The base carries a bench drill stand: it holds the column upright and is the table under the drill. Sizes are from the column's axis and the bench surface.

- Column: 25.23 mm tube. The buyer fits it with a 4 mm hex key, and it must stand firm without shims.
- Bit axis: 122 mm ahead of the column. An 8 mm bit runs through the work.
- Table: at least 125 mm square, centred on the bit. Work must come within 25 mm of the column's axis.
- A vice is held by M8 hexagon bolts (13 mm across flats, head 5.3 mm high), put in from above and tightened with one spanner.
- Two M8 bolts hold the base to the bench; their heads stay below the table.
- Load: 1.1 kN down at the bit, while the column pulls up with 0.9 kN and tips back with 110 Nm.
- Nothing round the column above 65 mm, where other pieces slide.
- Unheated garage, swarf. 50,000 a year.

The table must be wide and stiff yet light, with many openings, and 50,000 a year pays for a die. So it is an A380 die casting, open and ribbed below, with 2.5 mm outer walls and 2 mm ribs, and painted.

The column stands in a socket bored to 25.3 mm and 53.5 mm deep, which takes the tipping moment. Two M5 screws, 14 and 40 mm above the bench, go through a spine behind the socket and press the tube against the bore, so no shims are needed. The socket's top is at 56 mm.

The table is 142 mm square. Four keyhole slots take the vice bolts: heads drop through the 18 mm ends and slide inward. Ribs 13.5 mm apart and 4 mm deep under each slot stop a 13 mm hexagon from turning. An 11 mm hole clears the bit.

The bench holes are 10 mm, 130 mm apart, in recesses 6 mm below the table, which hide a 5.3 mm head.

The part in CadQuery (millimetres):

```python
"""Base."""

import cadquery as cq
from math import cos, radians, sin, sqrt, tan

REACH = 122  # column to drill axis
DRAFT = 1.5
CORE_DRAFT = 2
EDGE_R = 1.2
ROOT_R = 1
M5 = 5
BORE = 25.3
COLUMN_Z = 2.5
BASE_W, BASE_H, BASE_CORNER, TAIL_R, TAIL_ANGLE = 150, 21, 15, 20, 39
TABLE_W, TABLE_Z = 143, 22
SLOT_W, SLOT_START, KEYHOLE_D, KEYHOLE_AT, CENTRE_D = 10, 20, 18, 82, 11
BENCH_D, BENCH_Y, RECESS_R, RECESS_Z, RECESS_FLARE = 10, 65, 12, 16, 20
SOCKET_D, SOCKET_Z, SPINE_W, SPINE_X, SPINE_Z = 34.5, 56, 12, 21, 47
COLUMN_SCREW_Z = (14, 40)
BASE_WALL, RIB_W, RIB_FAN, RIB_Z, RIM_Z = 2.5, 2, 20, 6, 14
CHANNEL_W, CHANNEL_H, CHANNEL_L = 13.5, 4, 55  # for the head of an M8 bolt ISO 4017, 13 across flats
UP = (0, 0, 1)
DOWN = (0, 0, -1)


def drafted(outline, z, depth, angle):
    """An outline drawn out from z with draft; a negative depth goes down."""
    spread = -abs(depth) * tan(radians(angle))
    solids = []
    for face in outline:
        wire = face.outerWire()
        end = wire.offset2D(spread, "intersection")[0]
        solids.append(
            cq.Solid.makeLoft([wire.moved(cq.Location((0, 0, z))), end.moved(cq.Location((0, 0, z + depth)))])
        )
    return cq.Workplane(obj=cq.Compound.makeCompound(solids))


def round_body(d, length, at, way, draft):
    """A boss or core pin that starts d across and runs along way."""
    end_r = d / 2 - length * tan(radians(draft))
    return cq.Workplane(obj=cq.Solid.makeCone(d / 2, end_r, length, cq.Vector(*at), cq.Vector(*way)))


def rounded_rectangle(width, height, r):
    return cq.Sketch().rect(width, height).vertices().fillet(r).reset()


def offset(outline, amount):
    """An outline grown or shrunk all round."""
    result = cq.Sketch()
    for face in outline:
        for wire in face.outerWire().offset2D(amount):
            result.face(wire)
    for face in outline:
        for inner in face.innerWires():
            for wire in inner.offset2D(-amount):
                result.face(wire, mode="s")
    return result


def around_drill(*turns):
    return [cq.Location((-REACH, 0, 0), (0, 0, 1), turn) for turn in turns]


def base_plan(inset=0):
    half, slant = BASE_W / 2 - inset, radians(TAIL_ANGLE)
    apex = (TAIL_R - inset) / sin(slant)
    shoulder = apex - half / tan(slant)
    corners = [(-REACH - half, -half), (shoulder, -half), (apex, 0), (shoulder, half), (-REACH - half, half)]
    return (
        cq.Sketch()
        .polygon(corners + corners[:1])
        .vertices("not >X")
        .fillet(BASE_CORNER - inset)
        .reset()
        .vertices(">X")
        .fillet(TAIL_R - inset)
        .reset()
    )


def table_openings(grow=0):
    """Four keyhole slots for M8 vice bolts."""
    half, r, neck_r = SLOT_W / 2 + grow, KEYHOLE_D / 2 + grow, 4 - grow
    # the neck's rounding touches the slot at neck_x and the keyhole at (x, y)
    rise = half + neck_r
    run = sqrt((r + neck_r) ** 2 - rise**2)
    neck_x = KEYHOLE_AT - run
    x, y = KEYHOLE_AT - run * r / (r + neck_r), rise * r / (r + neck_r)
    keyhole = (
        cq.Workplane()
        .moveTo(SLOT_START, -half)
        .lineTo(neck_x, -half)
        .tangentArcPoint((x, -y), relative=False)
        .threePointArc((KEYHOLE_AT + r, 0), (x, y))
        .tangentArcPoint((neck_x, half), relative=False)
        .lineTo(SLOT_START, half)
        .threePointArc((SLOT_START - half, 0), (SLOT_START, -half))
        .close()
        .val()
    )
    return cq.Sketch().push(around_drill(45, 135, 225, 315)).face(keyhole).reset()


def bench_recess(grow=0):
    """The recesses for the bench screws, one on each side."""
    r, flare, out = RECESS_R + grow, radians(RECESS_FLARE), 2 * RECESS_R
    x, y = r * cos(flare), BENCH_Y - r * sin(flare)
    outline = (
        cq.Workplane()
        .moveTo(x, y)
        .lineTo(x + out * tan(flare), y + out)
        .lineTo(-x - out * tan(flare), y + out)
        .lineTo(-x, y)
        .threePointArc((0, BENCH_Y - r), (x, y))
        .close()
        .val()
    )
    return cq.Sketch().push(around_drill(0, 180)).face(outline).reset()


def channel_ribs(grow=0):
    """A pair under each slot keeps a vice bolt's head from turning."""
    width = RIB_W + 0.3
    along, across = SLOT_START - RIB_W + CHANNEL_L / 2, (CHANNEL_W + width) / 2
    places = [
        turned * cq.Location((along, side, 0))
        for turned in around_drill(45, 135, 225, 315)
        for side in (-across, across)
    ]
    return cq.Sketch().push(places).slot(CHANNEL_L - width, width + 2 * grow).reset()


def base_hollow():
    """The ribbed underside."""
    cross_x = -REACH + BASE_W / 2
    cells = (
        base_plan(BASE_WALL)
        .circle(SOCKET_D / 2 - 1, mode="s")
        .push([(TAIL_R / 2, 0)])
        .rect(TAIL_R, BASE_W, mode="s")
        .reset()
        .push([(-REACH, 0)])
        .rect(2 * REACH, RIB_W, mode="s")
        .reset()
    )
    for turn in (-RIB_FAN, RIB_FAN):
        cells = (
            cells.push([(cross_x / 2, cross_x / 2 * tan(radians(turn)))])
            .rect(-cross_x / cos(radians(turn)), RIB_W, turn, mode="s")
            .reset()
        )
    cells = (
        cells.push([(-REACH, 0), (cross_x, 0)])
        .rect(RIB_W, BASE_W, mode="s")
        .reset()
        .push([(-REACH, 0)])
        .circle(CENTRE_D / 2 + BASE_WALL, mode="s")
        .reset()
        .push([(-REACH, BASE_W / 2), (-REACH, -BASE_W / 2)])
        .slot(BASE_W - 2 * BENCH_Y, BENCH_D + 2 * BASE_WALL, 90, mode="s")
        .reset()
        .clean()
    )
    cells = offset(offset(cells, -BASE_WALL), BASE_WALL)

    between_rims = offset(cells, -0.7)
    for outline in (table_openings(BASE_WALL), channel_ribs(0.2), bench_recess(BASE_WALL)):
        for face in outline:
            between_rims.face(face.outerWire(), mode="s")
    between_rims = offset(offset(between_rims.clean(), -1.6), 1.6)

    upper = (
        cq.Workplane(origin=(0, 0, RIM_Z))
        .placeSketch(between_rims)
        .extrude(BASE_H - BASE_WALL - RIM_Z, taper=CORE_DRAFT)
        .faces(">Z")
        .edges()
        .fillet(ROOT_R)
    )
    # the ribs stay clear of the bench
    clearance = (
        cq.Workplane(origin=(-REACH + 2 * RIB_Z, 0, 0))
        .placeSketch(rounded_rectangle(BASE_W + RIB_Z, 2 * (BENCH_Y - RECESS_R), 2 * RECESS_R))
        .extrude(RIB_Z, taper=45)
    )
    return (
        cq.Workplane()
        .placeSketch(cells)
        .extrude(RIM_Z, taper=CORE_DRAFT)
        .union(upper)
        .union(clearance)
        .union(round_body(CENTRE_D, RIM_Z, (-REACH, 0, RIM_Z), DOWN, -CORE_DRAFT))
        .cut(drafted(channel_ribs(), RIM_Z, -CHANNEL_H, CORE_DRAFT))
    )


def base_casting():
    # takes the column screws
    spine = (
        cq.Workplane(origin=(SPINE_X - SPINE_W / 2, 0, 0))
        .placeSketch(rounded_rectangle(SPINE_W, SPINE_W, 3))
        .extrude(SPINE_Z, taper=1)
        .faces(">Z")
        .edges()
        .fillet(EDGE_R)
    )
    table = (
        cq.Workplane(origin=(-REACH, 0, BASE_H))
        .placeSketch(rounded_rectangle(TABLE_W, TABLE_W, BASE_CORNER - (BASE_W - TABLE_W) / 2))
        .extrude(TABLE_Z - BASE_H, taper=20)
    )
    recesses = (
        drafted(bench_recess(), TABLE_Z, RECESS_Z - TABLE_Z, 5)
        .faces("<Z")
        .edges()
        .fillet(ROOT_R)
    )
    base = (
        cq.Workplane()
        .placeSketch(base_plan())
        .extrude(BASE_H, taper=DRAFT)
        .faces(">Z")
        .edges()
        .fillet(ROOT_R)
        .union(round_body(SOCKET_D, SOCKET_Z - BASE_H, (0, 0, BASE_H), UP, CORE_DRAFT))
        .edges()
        .filter(lambda edge: edge.IsClosed())
        .fillet(ROOT_R)
        .union(spine)
        .union(table)
        .cut(base_hollow())
        .cut(drafted(table_openings(), RIM_Z, TABLE_Z - RIM_Z, -CORE_DRAFT))
        # the hole that clears the bit
        .cut(round_body(CENTRE_D, TABLE_Z - RIM_Z, (-REACH, 0, RIM_Z), UP, -CORE_DRAFT))
        .cut(recesses)
    )
    for y in (-BENCH_Y, BENCH_Y):
        base = base.cut(round_body(BENCH_D, RECESS_Z, (-REACH, y, RECESS_Z), DOWN, CORE_DRAFT))
    return base


bore = cq.Workplane(origin=(0, 0, COLUMN_Z)).circle(BORE / 2).extrude(SOCKET_Z - COLUMN_Z)
column_screws = (
    cq.Workplane("YZ")
    .pushPoints([(0, z) for z in COLUMN_SCREW_Z])
    .circle(M5 / 2)
    .extrude(SPINE_X)
)

result = base_casting().cut(bore).cut(column_screws)
```
